An operator sets the gap of a card feeder's gate by turning this knob, with bare fingers and while watching the cards.

- The gate hangs on an upright M8 shaft that cannot turn. It has to move 7.3 mm in all.
- Datum: the flat seat under the knob. The shaft's thread stands 36 mm above it at rest and 43 mm at full lift, when the shaft's 12 mm shoulder reaches the seat.
- A spring pulls the shaft down with up to 50 N.
- A forked keeper, 13 mm high, slides in from the front and stops the knob rising. Its slot is 23 wide for the lowest 5.1 mm and 14.4 wide above.
- Above the keeper, a stack plate 32 mm wide stands 18 mm behind the shaft's axis. It rises 137 mm above the seat on one feeder and 49 mm on the other. In front, the heads of the keeper's screws stand 4 mm above it, the nearer one 21.5 mm from the axis. The knob's height is free.
- 60 a year; indoor use.

The knob is really a captive nut: it stays at one height and draws the shaft through itself. One turn moves the gate 1.25 mm, so the whole range takes just under six turns, fine enough to set by feel.

Everything is round, so it is turned in one piece from aluminium 6061, then powder-coated black on the grip only. Flange, neck and thread are masked: a coat of some 0.08 mm on each face of the flange would use up its end play and jam it, and the thread would clog. A 22 mm flange, 5 mm high, turns in the keeper's wide slot with 0.1 mm of end play. A 14 mm neck passes the narrow slot. The grip starts at 14 mm, 1 mm above the keeper, so it doesn't rub.

The grip is 32 mm in diameter and 40 mm long. That leaves 2 mm to the stack plate behind it, so the fingers hold it by its sides. Against 50 N, thread and flange friction need about 0.1 N m, or some 7 N at the rim. The M8 thread runs right through the 54 mm height. The shaft's end therefore stays inside at full lift, and its shoulder stops against the flange.

CAD program (OpenSCAD, mm):

```openscad
// Gate knob.

$fn = 96;

LEAD_IN = 0.5;
KNOB = [32, 54];
KNOB_FLANGE = [22, 5];
KNOB_NECK = [14, 14];
eps = 0.01;

// Holes; one of a thread's nominal size is tapped.
module drill(d, depth) {
    translate([0, 0, -eps])
        cylinder(d = d, h = depth + 2 * eps);
}

// A round piece, from the corners of its half section as [diameter, z].
module turned(steps) {
    rotate_extrude()
        polygon([for (s = steps) [s[0] / 2, s[1]]]);
}

// A solid shaft from [diameter, from, to], its ends chamfered.
module shaft(steps) {
    corners = [for (s = steps) each [[s[0], s[1]], [s[0], s[2]]]];
    last = len(corners) - 1;
    d0 = corners[0][0];
    z0 = corners[0][1];
    d1 = corners[last][0];
    z1 = corners[last][1];
    turned([
        [0, z0],
        [d0 - 2 * LEAD_IN, z0],
        [d0, z0 + LEAD_IN],
        for (i = [1 : last - 1]) corners[i],
        [d1, z1 - LEAD_IN],
        [d1 - 2 * LEAD_IN, z1],
        [0, z1]
    ]);
}

d = KNOB[0];
high = KNOB[1];

difference() {
    shaft([
        [KNOB_FLANGE[0], 0, KNOB_FLANGE[1]],
        [KNOB_NECK[0], KNOB_FLANGE[1], KNOB_NECK[1]],
        [d, KNOB_NECK[1], high]
    ]);
    drill(8, high);
}
```
